Four solder terminals of a miniature two-phase motor stand in this block, 500,000 of which are needed a year. It mounts under a can 6.5 mm across on two steel tabs, 0.3 mm thick and 0.7 mm wide with barbs 0.84 mm wide, whose tips end 3.5 mm below the motor's axis; they lie 0.6 mm to either side of the middle and 0.15 mm to either side of the can's seam, one before it and one behind: seen from either end of the motor, with the block below, the nearer tab is the right-hand one. The can's window is 3.0 mm wide and 2.2 mm long, and coil wires of 0.05 mm must pass before and behind the block; nothing may enter the coil space, 2.95 mm from the axis. The pins are 0.3 mm square and 1.7 mm long, their tips may reach 6 mm below the axis, and each is soldered while in place.

Soldering heat decides the material: glass-filled PPS bears it. It is brittle, however, so it may be gripped only at small spots.

The block measures 3.6 by 1.7 by 1.45 mm. It is wider than the window, but at the window's edges the round can already lies 0.07 mm above the block's top. Its thickness leaves 0.25 mm of the window free at each side for the wires, and its top stops at the coil space. Two slots of 0.74 by 0.34 mm clear the tabs' shanks by 0.04 mm, so only the barbs bite, 0.05 mm at each end.

The pins sit 0.7 mm deep in round holes of 0.33 mm at 0.85 mm pitch. A square pin of 0.3 mm measures 0.42 mm over its corners, so the corners bite and the flats stay free. That leaves 1.0 mm of pin for wire and solder, and puts the tips 5.4 mm below the axis. Slots and pin holes stay 0.2 mm apart in height. All of them have chamfered mouths.

The model, in build123d:

```python
"""Terminal block. z = 0 on the face that the pins leave. Its top lies in the can's window, where two slots take the barbed steel tabs."""

from build123d import *

CAN_D = 6.5
IRON = 0.3
CUP_BORE = CAN_D - 2 * IRON
PIN_PITCH = 0.85
PIN_SEAT = 0.7
PIN_HOLE = 0.33  # round, so that the square pin's corners bite
YOKE_TAB_X, YOKE_TAB_W, YOKE_TAB_REACH = 0.6, 0.7, 3.5
BLOCK_PLAY = 0.04
BLOCK_W, BLOCK_T, BLOCK_REACH = 3.6, 1.7, 4.4
BLOCK_H = BLOCK_REACH - CUP_BORE / 2
LEAD_IN = 0.1
ON_FLOOR = (Align.CENTER, Align.CENTER, Align.MIN)

with BuildPart() as block:
    Box(BLOCK_W, BLOCK_T, BLOCK_H, align=ON_FLOOR)
    with BuildSketch(Plane.XY.offset(BLOCK_REACH - YOKE_TAB_REACH)):
        with Locations((YOKE_TAB_X, -IRON / 2), (-YOKE_TAB_X, IRON / 2)):
            Rectangle(YOKE_TAB_W + BLOCK_PLAY, IRON + BLOCK_PLAY)
    extrude(amount=BLOCK_H, mode=Mode.SUBTRACT)
    chamfer([edge for wire in block.faces().sort_by(Axis.Z)[-1].inner_wires() for edge in wire.edges()], LEAD_IN)
    with BuildSketch():
        with GridLocations(PIN_PITCH, 0, 4, 1):
            Circle(PIN_HOLE / 2)
    extrude(amount=PIN_SEAT, mode=Mode.SUBTRACT)
    chamfer([wire.edge() for wire in block.faces().sort_by(Axis.Z)[0].inner_wires()], LEAD_IN / 2)

result = block.part
```
